A toy drone should look as if it had a camera, so a dummy lens sits in a round boss on its nose. The boss is split along the lens axis between two body shells, which close on the lens.

- Datum: the front wall of the groove inside the boss.
- Groove: 5.0 mm across, 1.15 mm long, running backward.
- Bore in front of the groove: 3.6 mm across, 0.9 mm long to the boss's face.
- It must look like dark glass from the front, and stay in when the nose hits a wall.
- No glue and no screws.
- 200,000 a year.

A dark glassy look needs a clear plastic with a tint and a polished mould, and the nose takes knocks. Smoked polycarbonate does both.

The two shells can trap the lens by a flange, so it needs no other fastening. The flange is 4.8 mm across and 1 mm thick, which leaves 0.1 mm all round and 0.15 mm along the axis. The shells can therefore close fully without squeezing it.

The 3.4 mm barrel runs 0.9 mm forward to the boss's face. From there a dome rises 0.6 mm, so that it catches the light like a real lens. The whole piece is turned about one axis and steps down from the flange forward, so it leaves a two-plate mould freely. The gate sits on the flange's rim, where the groove hides its mark. Its stub must be trimmed flush: only 0.1 mm is free there, and a taller one would hold the shells apart.

CAD program (FreeCAD, mm):

```python
"""Nose lens. A dummy camera lens: axis z, the flange's front on z = 0."""

import FreeCAD as App
import Part
from FreeCAD import Vector

NOSE_Y = 18
EYE_OUT = 1.6
LENS_D = 3.4
LENS_FLANGE_D = 4.8
LENS_FLANGE_T = 1
LENS_BULGE = 0.6
LENS_Y = -NOSE_Y - 0.7  # where the flange's front sits on the craft, counted from its middle; the nose points to -y

out = NOSE_Y + EYE_OUT + LENS_Y
bulge_r = ((LENS_D / 2) ** 2 + LENS_BULGE ** 2) / (2 * LENS_BULGE)

flange = Part.makeCylinder(LENS_FLANGE_D / 2, LENS_FLANGE_T, Vector(0, 0, -LENS_FLANGE_T))
barrel = Part.makeCylinder(LENS_D / 2, out + 2 * LENS_BULGE)
ball = Part.makeSphere(bulge_r, Vector(0, 0, out + LENS_BULGE - bulge_r))
lens = flange.fuse(barrel.common(ball)).removeSplitter()

result = lens
Part.show(result)
```
